The face of a humanoid robot is a dark window. It hides a stereo depth camera, which must see through it in the infrared, and takes knocks in rented service. Measured from the neck's nodding axis, the camera's front is 78 mm ahead; it is 90 mm wide, with its lenses 64 mm up and up to 32 mm to either side.

The window adjoins a chin and cheek band 2.5 mm thick. The band's edge lies 14 mm below the axis in front, with a tab 48 mm wide at its tip that rises to 6 mm below. At the sides it leans back from 66 mm ahead of the axis to 44 mm ahead at 53 mm up, climbs 44 to 46 mm ahead until 128 mm up, and slants back to 22 mm ahead at 155 mm up, where it turns back over the crown. There a rear shell begins 16.6 mm behind the axis. The head is 166 mm wide, reaches 101 mm ahead and 178 mm up, and should look like one smooth body. 100 robots are built a year.

The window has to curve two ways, from the chin over the crown, and look black while passing infrared. At 100 a year a polished mould of this size would be hard to pay for, so it is printed in clear resin with a black dye that lets infrared through. Print layers would scatter the camera's view, so both faces are polished; the shell is open behind and below, and a polisher reaches all of it.

Its skin continues the head's curve, with a wall of 2.5 mm to match the band. The edge follows the band's line with 0.05 mm for adhesive, and leaves out the tab at the chin. There are no screws or bosses in view. It ends in a straight edge 16 mm behind the axis, with a seam of 0.6 mm before the rear shell.

In the middle about 20 mm of air lie between camera and window, and about 9 mm at the camera's ends. A badly scratched visor is replaced together with the band.

The model, in build123d:

```python
"""Visor. Its black tint lets the depth camera's infrared through.
It is drawn in its place on the robot: z = 0 is the floor, the face looks toward -y, and the neck's nodding axis runs along X at y = 0, z = 1572."""

import math
from bisect import bisect
from collections import namedtuple
from functools import cache
from itertools import accumulate
from build123d import *

HEIGHT = 1750
NECK_Z = 1572
WAIST_YAW_Z = 1046
PELVIS_Y = 58  # output faces of the three roll units
WALL = 2.5
BONDED = 0.025
CLEARANCE = {2: 2.4, 2.5: 2.9, 3: 3.4, 4: 4.5, 5: 5.5, 6: 6.6, 8: 9, 12: 13.5}
HEAD = {2: 3.8, 2.5: 4.5, 3: 5.5, 4: 7, 5: 8.5, 6: 10, 8: 13}  # ISO 4762, grade 12.9; every thread in metal takes threadlocker
X, Y, Z = Vector(1, 0, 0), Vector(0, 1, 0), Vector(0, 0, 1)
ADD, CUT, KEEP = Mode.ADD, Mode.SUBTRACT, Mode.INTERSECT
BOTH = (1, -1)


def polar(r, degrees):
    return r * math.cos(math.radians(degrees)), r * math.sin(math.radians(degrees))


def bolt_circle(d, count, start=0):
    return [polar(d / 2, start + 360 * k / count) for k in range(count)]


def outline(corners):
    """A sketch through corners (u, v), or (u, v, radius) where they are rounded."""
    with BuildSketch() as sketch:
        Polygon(*[c[:2] for c in corners], align=None)
        for u, v, radius in (c for c in corners if len(c) > 2):
            fillet(sketch.vertices().sort_by_distance((u, v, 0))[0], radius)
    return sketch.sketch


def symmetric(half):
    """Corners for u > 0, followed by their mirror images."""
    return [*half, *((-c[0], *c[1:]) for c in reversed(half))]


def oblong(u0, u1, v0, v1, radius=0):
    rounding = (radius,) if radius else ()
    return outline([(u, v, *rounding) for u, v in ((u0, v0), (u1, v0), (u1, v1), (u0, v1))])


def slab(axis, sketch, start, end, mode=ADD):
    """Extrudes a sketch along an axis. Its (u, v) are (y, z) along X, (x, z) along Y and (x, y) along Z."""
    plane = Plane.YZ.offset(start) if axis == X else Plane.XZ.offset(-start) if axis == Y else Plane.XY.offset(start)
    extrude(plane * sketch, amount=abs(end - start), dir=axis * math.copysign(1, end - start), mode=mode, clean=mode == ADD)


def block(x0, x1, y0, y1, z0, z1, mode=ADD):
    slab(Z, oblong(x0, x1, y0, y1), z0, z1, mode)


def spot(axis, uv, level):
    u, v = uv
    return Vector(level, u, v) if axis == X else Vector(u, level, v) if axis == Y else Vector(u, v, level)


FRAMES = {"upright": Plane((0, 0, 0), x_dir=Z, z_dir=Y),  # z, x, y
          "sideways": Plane((0, 0, 0), x_dir=Z, z_dir=X),  # z, -y, x
          "lengthwise": Plane((0, 0, 0), x_dir=Y, z_dir=Z)}  # y, -x, z
CREST = math.tan(math.radians(2.5))  # each half leaves its widest line with this draft


def section(x, y0, y1, z0, z1, n, mid):
    """The outline at x: y0 to y1 wide at height mid, z0 to z1 high. n: 2 is an ellipse, 6 nearly square."""
    y, half, edges = (y0 + y1) / 2, (y1 - y0) / 2, []
    for high in (z1 - mid, z0 - mid):
        turns = [k * math.pi / 400 for k in range(401)]
        rise = [math.sin(t) ** (2 / n) if 0 < k < 400 else 0 for k, t in enumerate(turns)]
        fine = [Vector(x, y + (half - CREST * abs(high) * r) * math.copysign(abs(math.cos(t)) ** (2 / n), math.cos(t)), mid + high * r) for t, r in zip(turns, rise)]
        run = [0, *accumulate((b - a).length for a, b in zip(fine, fine[1:]))]
        spots = [(bisect(run, s := run[-1] * k / 12) - 1, s) for k in range(1, 12)]
        points = [fine[0], *(fine[i] + (fine[i + 1] - fine[i]) * ((s - run[i]) / (run[i + 1] - run[i])) for i, s in spots), fine[-1]]
        ways = [(Z * math.copysign(1, way * high) - Y * CREST) * run[-1] / 12 for way in BOTH]
        edges.append(Edge.make_spline(points, ways, parameters=list(range(13)), scale=False))
    return Wire(edges)


def even(rows):
    """Rows at even steps, on curves that pass through the given ones and never overshoot them."""
    steps = [math.hypot(b[0] - a[0], max(abs(v - u) for u, v in zip(a[1:5], b[1:5]))) for a, b in zip(rows, rows[1:])]
    rates = [[(v - u) / h for u, v in zip(a, b)] for a, b, h in zip(rows, rows[1:], steps)]
    slopes = [rates[0], *([2 * p * q / (p + q) if p * q > 0 else 0 for p, q in zip(a, b)] for a, b in zip(rates, rates[1:])), rates[-1]]
    out, count = [], min(max(round(sum(steps) / 22), 14), 28)
    for i in range(count):
        s, k = i * sum(steps) / (count - 1), 0
        while k < len(steps) - 1 and s > steps[k]:
            s, k = s - steps[k], k + 1
        t, h = s / steps[k], steps[k]
        out.append([(1 + 2 * t) * (1 - t) ** 2 * a + t * (1 - t) ** 2 * h * p + t * t * (3 - 2 * t) * b + t * t * (t - 1) * h * q
                    for a, b, p, q in zip(rows[k], rows[k + 1], slopes[k], slopes[k + 1])])
    return out


@cache
def body(rows, wall=0.0, shut=(False, False), frame="upright"):
    """A smooth solid through rows. With a wall: the room inside it, which runs out past each end that isn't shut."""
    rows = even([(*r[:6], r[6] if len(r) > 6 else (r[3] + r[4]) / 2) for r in rows])
    if wall:
        near = [(rows[max(k - 1, 0)], rows[min(k + 1, len(rows) - 1)]) for k in range(len(rows))]
        rows = [[r[0], *(r[i] + wall * min(math.hypot(1, (b[i] - a[i]) / (b[0] - a[0])), 5) * (1 if i % 2 else -1) for i in range(1, 5)), *r[5:]]
                for r, (a, b) in zip(rows, near)]
        for way, closed in zip(BOTH, shut):
            rows = rows[::way]
            end = rows[0][0] + way * (wall if closed else -0.3)
            k = next(k for k, r in enumerate(rows) if k and way * (r[0] - end) > 1)
            t = (end - rows[k - 1][0]) / (rows[k][0] - rows[k - 1][0])
            rows = [[u + t * (v - u) for u, v in zip(rows[k - 1], rows[k])], *rows[k:]][::way]
        rows = even(rows)
    return Solid.make_loft([FRAMES[frame] * section(*r) for r in rows])


HEAD_ROWS = ((1528, -44, 44, -76, 34, 2.6), (1545, -60, 60, -90, 54, 2.6), (1580, -74, 74, -98, 74, 2.6), (1630, -82, 82, -101, 90, 2.5),
             (1675, -83, 83, -97, 93, 2.5), (1712, -75, 75, -83, 82, 2.5), (1736, -56, 56, -60, 61, 2.4), (1747, -32, 32, -34, 36, 2.2),
             (HEIGHT, -14, 14, -15, 17, 2))
BEARINGS = {"685": (5, 11, 5), "6801": (12, 21, 5), "6802": (15, 24, 5), "6804": (20, 32, 7), "6004": (20, 42, 12),
            "QJ801": (12, 21, 5), "QJ805": (25, 37, 7), "QJ906": (30, 47, 9)}
CORD = 1.5
CORD_GAP = 1.2
BOARD = 1.6
BRIDGE_PITCH = 8.5
FLANGE = 5
SPIGOT = 2
COVER_HEIGHT = 8
CODE_DISC = 2


class Rotary(namedtuple("Rotary", "name d length pilot plate circle m count out_d out_circle out_m out_count bearing body stator magnets stack cover_m plug_r")):
    """A joint unit along Z, with its output face at z = 0 and its motor below. The reducer has the gear set, bearing and diameter of a CSD-2UH unit;
    its supplier makes case and output flange to these lengths and bolt circles."""
    pin = 1.2
    shaft = property(lambda u: BEARINGS[u.bearing][0])
    seat = property(lambda u: BEARINGS[u.bearing][1] + BONDED)
    stop = property(lambda u: BEARINGS[u.bearing][1] - 4)
    width = property(lambda u: BEARINGS[u.bearing][2])
    tube = property(lambda u: u.shaft - 4)
    nose = property(lambda u: u.shaft + 4)  # spigot that centres the driven link
    hub = property(lambda u: -u.plate - 8)  # back of the output flange
    recess = property(lambda u: u.out_d + 4)
    web = property(lambda u: -u.length + SPIGOT - u.width - 2)  # back of the bearing wall
    coil = property(lambda u: u.web - 1)
    tail = property(lambda u: u.coil - u.stack - 0.5 - CODE_DISC)
    board = property(lambda u: u.tail - 2.4)
    back = property(lambda u: u.board - BOARD)
    rim = property(lambda u: u.back - CORD_GAP - 1.3)  # where cover and housing meet
    top = property(lambda u: u.back - COVER_HEIGHT)
    board_d = property(lambda u: u.stator + 2)
    room = property(lambda u: u.board_d - 2 * CORD)
    cover_circle = property(lambda u: bolt_circle((u.board_d + u.body) / 2, 3, 90))
    mount = property(lambda u: bolt_circle(u.circle, u.count, 180 / u.count))
    output = property(lambda u: bolt_circle(u.out_circle, u.out_count, 180 / u.out_count))
    phases = property(lambda u: [(x, -math.sqrt((u.room / 2 - 3) ** 2 - x * x)) for x in (-BRIDGE_PITCH, 0, BRIDGE_PITCH)])


LARGE = Rotary("Large", 110, 42, 88, 10, 100, 5, 8, 70, 56, 6, 6, "6804", 88, 76, 46, 22, 2.5, 20)
MEDIUM = Rotary("Medium", 85, 34, 66, 8, 76, 4, 8, 52, 42, 5, 8, "6804", 68, 56, 34, 16, 2.5, 20)
SMALL = Rotary("Small", 62, 24, 46, 6, 55, 3, 4, 38, 31, 3, 4, "6802", 48, 38, 23, 12, 2, 13.5)
PAD = 12  # the part of a bracket that bolts to an output flange
CARRIER_BACK = PELVIS_Y + 1 + LARGE.plate
PELVIS_COVER_SCREWS = [(44, 981), (-44, 981)]
WAIST_SEAT = WAIST_YAW_Z - LARGE.length - FLANGE
WAIST_COVER_SCREW, APRON_SCREWS = (PELVIS_Y - PAD / 2, 968), [(35, -35), (-35, -35)]
HIP_COVER_SCREW = (PELVIS_Y - PAD / 2, -36)
THIGH_HALF = 30
THIGH_PLATE = 14
THIGH_SHELL_SCREWS = [(0, -70), (0, -170), (0, -270)]
SPINE_HALF = 10
SHIN_SHELL_SCREWS = [(-32, -54), (-16, -252)]
KNEE_CAP_SCREW, GUARD_SCREW = (-33, -16), (-40, -82)
TORSO_HALF = 94
TORSO_BACK = 76
TORSO_SIDE = TORSO_HALF + MEDIUM.plate
BACK_SCREWS = [(s * (TORSO_HALF + 4), z) for s in BOTH for z in (1160, 1305)]
BELLY_SCREWS, LUMBAR_SCREWS = [(-50, 1075), (-50, 1105)], [(58, 1075), (58, 1105)]
SERVO = (34, 58, 44)
SERVO_NOSE = 14
NECK_HALF = 36
HEAD_SHELF = NECK_Z + SERVO[1] - SERVO_NOSE
JAW_SCREW, HELMET_SCREWS = (-20, HEAD_SHELF + 4), [(s * 24, HEAD_SHELF + 4) for s in BOTH]
ARM_PAD, ROLL_FACE, ARM_YAW_DROP, FOREARM_DROP = 10, 40, 54, 54
YOKE_COVER_SCREWS = [(-36, 20), (-36, -20)]
CAP_SCREW = (-9, 5 - ARM_YAW_DROP)
ARM_HALF = 39
ARM_PLATE = 5
ARM_SHELL_SCREWS = [(4, -140), (4, -210)]
FOREARM_SEAT = -FOREARM_DROP - SMALL.length - FLANGE
FOREARM_RING = 26
FOREARM_SHELL_SCREWS = [(0, FOREARM_SEAT - drop) for drop in (6, FOREARM_RING - 6)]
FAR = 240
BOSS_FLOOR = 4
Fixing = namedtuple("Fixing", "axis spots face way m")  # bosses that stand on a frame's face
FIXINGS = {
    "Back cover": [Fixing(Y, BACK_SCREWS, TORSO_BACK, 1, 4)],
    "Belly": [Fixing(X, BELLY_SCREWS, s * TORSO_SIDE, s, 4) for s in BOTH],
    "Lumbar cover": [Fixing(X, LUMBAR_SCREWS, s * TORSO_SIDE, s, 4) for s in BOTH],
    "Jaw": [Fixing(X, [JAW_SCREW], s * 62, s, 3) for s in BOTH],
    "Helmet": [Fixing(Y, HELMET_SCREWS, 50, 1, 3)],
    "Pelvis cover": [Fixing(Y, PELVIS_COVER_SCREWS, CARRIER_BACK, 1, 4)],
    "Waist apron": [Fixing(Z, APRON_SCREWS, WAIST_SEAT - PAD, -1, 3)],
    "Waist cover": [Fixing(X, [WAIST_COVER_SCREW], s * 36, s, 3) for s in BOTH],
    "Hip cover": [Fixing(X, [HIP_COVER_SCREW], s * 37, s, 3) for s in BOTH],
    "shoulder cap": [Fixing(X, [CAP_SCREW], 36, 1, 3)],
    "armpit cover": [Fixing(X, [CAP_SCREW], -36, -1, 3)],
    "Yoke cover": [Fixing(Y, YOKE_COVER_SCREWS, ROLL_FACE + ARM_PAD, 1, 3)],
    "outer arm shell": [Fixing(X, ARM_SHELL_SCREWS, ARM_HALF + ARM_PLATE, 1, 3)],
    "inner arm shell": [Fixing(X, ARM_SHELL_SCREWS, -ARM_HALF - ARM_PLATE, -1, 3)],
    "outer forearm shell": [Fixing(X, FOREARM_SHELL_SCREWS, 34, 1, 3)],
    "inner forearm shell": [Fixing(X, [(0, -118)], -42, -1, 3), Fixing(X, [(0, -206)], -24, -1, 3)],
    "outer thigh shell": [Fixing(X, THIGH_SHELL_SCREWS, THIGH_HALF + THIGH_PLATE, 1, 4)],
    "inner thigh shell": [Fixing(X, THIGH_SHELL_SCREWS, -THIGH_HALF - THIGH_PLATE, -1, 4)],
    "outer shin shell": [Fixing(X, SHIN_SHELL_SCREWS, SPINE_HALF, 1, 4)],
    "inner shin shell": [Fixing(X, SHIN_SHELL_SCREWS, -SPINE_HALF, -1, 4)],
    "Knee cap": [Fixing(X, [KNEE_CAP_SCREW], s * SPINE_HALF, s, 3) for s in BOTH],
    "Shin guard": [Fixing(X, [GUARD_SCREW], s * SPINE_HALF, s, 3) for s in BOTH],
}
CHIN = [(38, 1550), (38, 1556), (24, 1566, 6)]
HELMET_Y, CROWN_Y, CROWN_Z = 32, 16, 1727
VISOR_EDGE = [(-FAR, 1558), (-66, 1558, 14), (-44, 1625, 60), (-46, 1700, 20), (-22, CROWN_Z, 12), (HELMET_Y, CROWN_Z)]


def pegs(covers, over_head, start, draft=0):
    """The bosses round the screws of these covers, or the wells in them."""
    spots = [((HEAD[f.m] + over_head) / 2, Plane(spot(f.axis, p, f.face + f.way * start), z_dir=f.axis * f.way)) for c in covers for f in FIXINGS[c] for p in f.spots]
    return [Solid.make_cone(r, r + FAR * math.tan(math.radians(draft)), FAR, at) if draft else Solid.make_cylinder(r, FAR, at) for r, at in spots]


def screw_holes(covers):
    return [Solid.make_cylinder(CLEARANCE[f.m] / 2, BOSS_FLOOR, Plane(spot(f.axis, p, f.face), z_dir=f.axis * f.way)) for c in covers for f in FIXINGS[c] for p in f.spots]


def hollow(skin, room, *covers):
    """Adds a skin less its room, with the screw bosses of these covers."""
    add(skin, clean=False)
    for tools in (room.cut(*pegs(covers, 5, 0)), pegs(covers, 1, BOSS_FLOOR), screw_holes(covers)):
        add(tools, mode=CUT, clean=False)


@cache
def head_hollow():
    with BuildPart() as part:
        hollow(body(HEAD_ROWS), body(HEAD_ROWS, WALL, (False, True)), "Jaw", "Helmet")
        slab(Z, oblong(-NECK_HALF - 2, NECK_HALF + 2, -44, 46, 6), 1500, 1550, CUT)
    return part.part


def visor_outline(gap):
    return outline([*((c[0] + gap, c[1] - gap, *c[2:]) for c in VISOR_EDGE), (HELMET_Y + gap, 1800), (-FAR, 1800)])


def visor_share(gap):
    """What the visor takes of the head; the chin rises into it."""
    with BuildPart(mode=Mode.PRIVATE) as share:
        slab(X, visor_outline(gap), -FAR, FAR)
        slab(Y, Pos(0, -gap) * outline(symmetric(CHIN)), -FAR, 0, CUT)
    return share.part


with BuildPart() as part:
    add(head_hollow())
    add(visor_share(0), mode=KEEP, clean=False)
    block(-FAR, FAR, CROWN_Y, FAR, 1500, 1800, CUT)

result = part.part
```
